Background: a painting robot carries its spray guns on a plastic rod, which keeps them electrically apart from the arm. This part joins rod and robot, and a hose support stands on it.
Requirements, in mm from the robot's tool face:
- Tool face to ISO 9409-1-50-4-M6: 31.5 recess, four M6 on a 50 circle, a 6 mm dowel on the same circle, standing 6 proud.
- Rod: 28 diameter, end at 10, with 5.5 cross holes at 19 and 31. It must sit without play and come out for replacement.
- Hose support: flat foot 10 thick, 17 from the tool axis, with M5 threads over the rod's cross holes. Its screws come from the opposite side. Seen along the tool axis, it stands 90 degrees from the dowel.
- Guns and brackets: about 1.5 kg, shaken in every direction.
- Wet paint mist.
- Output: 800 a year.

I turn it from 6061-T6 bar as a flange with a sleeve, then mill and slit it. It stays bare, as 6061 resists corrosion well.

A 31.46 mm spigot, 4 mm long, centres it in the robot's recess. The flange is 66 mm across and 10 mm thick, with the M6 heads sunk 6.5 mm. Their counterbores reach in to a 39 mm circle, so the sleeve is 38 mm outside and the heads still go in.

The rod sits 32 mm deep. Plastic shrinks and creeps, so a plain bore would soon have play. A 1.5 mm slit divides the sleeve, and the two M5 cross screws draw it shut on the rod. The same screws continue into the hose support, so they do three jobs: clamp the rod, pin it and hold the support.

Two flats, 17 mm from the axis, seat the support on one side and the screw heads on the other.

CAD program (CadQuery, mm):

```python
"""Tool adapter. z runs along the tool axis, away from the robot, whose tool face lies at z = 100."""

from math import radians, tan
import cadquery as cq

HAND = 100
CLEAR = {3: 3.4, 4: 4.5, 5: 5.5, 6: 6.6, 8: 9, 10: 11, 14: 15.5}
COUNTERBORE = {4: 8, 5: 9.5, 6: 11, 8: 14, 10: 17.5}
DRILL_POINT = 140
SLIP = 0.04
TOOL_SCREWS_D, TOOL_PILOT, TOOL_DOWEL = 50, 31.5, (25, 0)  # ISO 9409-1-50-4-M6
ADAPTER_D, ADAPTER_T, SLEEVE_D, SLEEVE_END, SLEEVE_FLAT = 66, 10, 38, 142, 17
ROD_D = 28
ROD_START = 110
STAY_SCREWS = [(119, 0), (131, 0)]
SLIT_W = 1.5  # the rod's socket is slit, and its screws draw it shut
EDGE = 0.5

pilot_r = (TOOL_PILOT - SLIP) / 2
flange_r, sleeve_r, rod_r = ADAPTER_D / 2, SLEEVE_D / 2, ROD_D / 2
flange_top = HAND + ADAPTER_T

# (radius, z) points, with the outside corners chamfered
adapter = (
    cq.Workplane("XZ")
    .polyline([
        (0, HAND - 4),
        (pilot_r - EDGE, HAND - 4),
        (pilot_r, HAND - 4 + EDGE),
        (pilot_r, HAND),
        (flange_r - EDGE, HAND),
        (flange_r, HAND + EDGE),
        (flange_r, flange_top - EDGE),
        (flange_r - EDGE, flange_top),
        (sleeve_r, flange_top),
        (sleeve_r, SLEEVE_END - EDGE),
        (sleeve_r - EDGE, SLEEVE_END),
        (rod_r + EDGE, SLEEVE_END),
        (rod_r, SLEEVE_END - EDGE),
        (rod_r, ROD_START),
        (0, ROD_START),
    ])
    .close()
    .revolve(360, (0, 0, 0), (0, 1, 0))
)

# flange screws
adapter = (
    adapter.copyWorkplane(cq.Workplane("XY", origin=(0, 0, flange_top)))
    .polarArray(TOOL_SCREWS_D / 2, 45, 360, 4)
    .cboreHole(CLEAR[6], COUNTERBORE[6], 6.5)
)

# dowel
dowel_d, dowel_depth = 6 + SLIP / 2, 6.5
dowel_pilot, dowel_deep = dowel_d - 0.2, dowel_depth + 0.6
dowel = (
    cq.Workplane("XZ", origin=(*TOOL_DOWEL, HAND))
    .polyline([
        (0, 0),
        (dowel_d / 2, 0),
        (dowel_d / 2, dowel_depth),
        (dowel_pilot / 2, dowel_depth),
        (dowel_pilot / 2, dowel_deep),
        (0, dowel_deep + dowel_pilot / 2 / tan(radians(DRILL_POINT / 2))),
    ])
    .close()
    .revolve(360, (0, 0, 0), (0, 1, 0))
)
adapter = adapter.cut(dowel)

# flats
flats = (
    cq.Workplane("XY", origin=(0, 0, flange_top + 0.5))
    .pushPoints([(0, SLEEVE_FLAT + 5), (0, -SLEEVE_FLAT - 5)])
    .rect(SLEEVE_D, 10)
    .extrude(SLEEVE_END + 8 - flange_top - 0.5)
)
adapter = adapter.cut(flats)

# rod screws
rod_screws = (
    cq.Workplane("XZ")
    .pushPoints([(y, x) for x, y in STAY_SCREWS])
    .circle(CLEAR[5] / 2)
    .extrude(sleeve_r + 1, both=True)
)
adapter = adapter.cut(rod_screws)

# clamp slit
slit = (
    cq.Workplane("XY", origin=(0, 0, ROD_START + 1))
    .rect(SLEEVE_D + 2, SLIT_W)
    .extrude(SLEEVE_END - ROD_START)
)
adapter = adapter.cut(slit)

result = adapter
```
